- Job: holds a welding torch beside a robot's wrist.
- Datum: the wrist's axis, at the face of an insulating disc 82 mm across; z points back to the robot, x to the torch.
- Disc: four M6 threads on a 66 mm circle at 0°, and holes for two 6 mm locating pins on that circle at 22.5° and 202.5°.
- Torch holder: a round body with its axis at x = 130 mm. Its flat faces the wrist at x = 104 mm and runs from z = -16.1 to +50.1 mm between two ledges. It has M6 threads at z = 8 and 32, and pin holes at z = -8 and 43.
- The torch must return to its taught place after removal.
- Worst load, in a collision: 54 N m, the wrist's limit.
- Spatter; 300 a year.

A collision must not bend the bracket, and the torch must go back where it was. I mill it from one block of 6061-T6, since a welded or folded bracket would not keep its two seats square.

A round base, 80 x 16 mm, sits on the disc. A 36 mm wide arm leads out to x = 104 mm, where an upstand 50 mm high and 12 mm thick makes the seat 66 mm tall and fills the holder's flat. In the arm, 54 N m gives 54,000 / 1,536 = 35 MPa. If the upstand took it all, the lower screw hole would see 77 MPa, still far below yield. Fillets of 12 mm blend arm and base.

Each seat has two press-fit holes for 6 mm pins, set far apart, so the pins locate and the M6 screws, in 6.6 mm holes, only clamp.

The model, in FreeCAD:

```python
"""Torch bracket. z = 0 is the face that seats on the insulator."""

import math

import FreeCAD as App
import Part
from FreeCAD import Vector

CLEAR = {6: 6.6}
INSULATOR = dict(pcd=66)
BRACKET = dict(d=80, thick=16, wide=36, upstand=50, wall=12, blend=12, screws=(8, 32), pins=(-8, 43))
MOUNT_PIN = dict(d=6, deep=7, angle=22.5)  # a round and a diamond pin in each of the bracket's seats
HOLDER = dict(x=130, flat=26)
X, Z = Vector(1, 0, 0), Vector(0, 0, 1)


def ring(pcd, count, z=0, start=0):
    """Places on a bolt circle."""
    angles = [math.radians(start + 360 * k / count) for k in range(count)]
    return [Vector(pcd / 2 * math.cos(a), pcd / 2 * math.sin(a), z) for a in angles]


def drill(shape, places, way, d, deep):
    """Holes that go down from places, against way."""
    return shape.cut([Part.makeCylinder(d / 2, deep, place, -way) for place in places])


def bracket_holes(z):
    return ring(INSULATOR["pcd"], 4, z)


def seat_pins():
    """In the bracket's seat for the insulator."""
    return ring(INSULATOR["pcd"], 2, 0, MOUNT_PIN["angle"])


BRACKET_END = HOLDER["x"] - HOLDER["flat"]


def upstand_pins():
    return [Vector(BRACKET_END, 0, z) for z in BRACKET["pins"]]


def plan():
    """A disc with an arm, blended where they meet."""
    r, blend, half = BRACKET["d"] / 2, BRACKET["blend"], BRACKET["wide"] / 2
    cy = half + blend
    cx = math.sqrt((r + blend) ** 2 - cy ** 2)
    center = Vector(cx, cy, 0)
    on_disc = center * (r / (r + blend))
    on_arm = Vector(cx, half, 0)
    middle = center + ((on_disc - center) + (on_arm - center)).normalize() * blend
    corner = Vector(BRACKET_END, half, 0)

    def other(p):
        return Vector(p.x, -p.y, p.z)

    edges = [
        Part.Arc(on_disc, Vector(-r, 0, 0), other(on_disc)).toShape(),
        Part.Arc(other(on_disc), other(middle), other(on_arm)).toShape(),
        Part.LineSegment(other(on_arm), other(corner)).toShape(),
        Part.LineSegment(other(corner), corner).toShape(),
        Part.LineSegment(corner, on_arm).toShape(),
        Part.Arc(on_arm, middle, on_disc).toShape(),
    ]
    return Part.Face(Part.Wire(edges))


bracket = plan().extrude(Vector(0, 0, -BRACKET["thick"]))
upstand = Part.makeBox(
    BRACKET["wall"], BRACKET["wide"], BRACKET["upstand"],
    Vector(BRACKET_END - BRACKET["wall"], -BRACKET["wide"] / 2, 0),
)
bracket = bracket.fuse(upstand).removeSplitter()
bracket = drill(bracket, bracket_holes(0), Z, CLEAR[6], BRACKET["thick"])
bracket = drill(bracket, [Vector(BRACKET_END, 0, z) for z in BRACKET["screws"]], X, CLEAR[6], BRACKET["wall"])
bracket = drill(bracket, seat_pins(), Z, MOUNT_PIN["d"] - 0.02, MOUNT_PIN["deep"])
bracket = drill(bracket, upstand_pins(), X, MOUNT_PIN["d"] - 0.02, MOUNT_PIN["deep"])

result = bracket
Part.show(result)
```
